Design the body of the soldering iron, which joins a hot tip cartridge to the robot's clamp. All heights are measured up the axis from the tip's point.

The tip's 8.8 mm body ends at 43 mm in a flat face, which must be pressed against your part. A sleeve with an M10x1 thread does the pressing; the thread runs from 42.5 to 56.5 mm, where the sleeve ends. The cartridge's 5.5 mm heater reaches on up to 139 mm. The clamp grips a 12 mm diameter from 101 to 137 mm. On top, at 141 mm, sits a socket with an M8 stud 8 mm long.

The tip runs at 400 °C, and the clamp should stay near 100 °C. Allow for a 10 N knock sideways at the point. We make 200 a year.

Heat decides the material. Between the sleeve and the clamp lie 44 mm of barrel with 77 mm² of section. For a 300 °C drop, 303 stainless steel passes about 8 W; aluminium would pass ten times that.

The barrel is 98 mm long, turned from 12 mm bright bar, so the clamped length needs no machining outside. A 6.8 mm bore runs right through. It clears the heater by 0.65 mm all round and is also the tapping size for the socket's M8 thread, 10 mm deep. Drilling from both ends keeps the drill short.

The lower end carries 10 mm of M10x1 thread, with an 8.6 mm nose and relief. The 12 mm shoulder starts at 57 mm, 0.5 mm above the sleeve, so the sleeve tightens on the tip and not on the barrel.

The relief is the weakest place. A 10 N knock, 57 mm away, gives 15 MPa there. The steel is passivated.

The part in build123d (millimetres):

```python
"""Iron barrel."""

from build123d import *

CUT = Mode.SUBTRACT
BARREL_D, BARREL_BORE, BARREL_Z, BARREL_NOSE, BARREL_THREAD, SOCKET_THREAD = 12, 6.8, (43, 141), 8.6, (10, 44.5, 54.5), (8, 10)
BARREL_SHOULDER = 57


def holes(places, d, depth):
    with Locations(*places):
        Cylinder(d / 2, depth, align=(Align.CENTER, Align.CENTER, Align.MAX), mode=CUT)


def turned(*profile, mode=Mode.ADD):
    """Revolves a closed profile of (diameter, z) about z."""
    revolve(Plane.XZ * outline(*((d / 2, z) for d, z in profile)), Axis.Z, mode=mode)


def outline(*corners):
    """A polygon; a third number rounds that corner."""
    with BuildSketch() as sketch:
        Polygon(*(c[:2] for c in corners), align=None)
        for u, v, radius in (c for c in corners if len(c) == 3):
            fillet(sketch.vertices().sort_by_distance((u, v, 0))[0], radius)
    return sketch.sketch


(low, high), (d, start, end) = BARREL_Z, BARREL_THREAD
with BuildPart() as part:
    turned((BARREL_BORE, low), (BARREL_NOSE, low), (BARREL_NOSE, start), (d, start + 0.7), (d, end), (BARREL_NOSE, end), (BARREL_NOSE, BARREL_SHOULDER),
           (BARREL_D, BARREL_SHOULDER), (BARREL_D, high), (BARREL_BORE, high))
    holes([Pos(0, 0, high)], *SOCKET_THREAD)

result = part.part
```
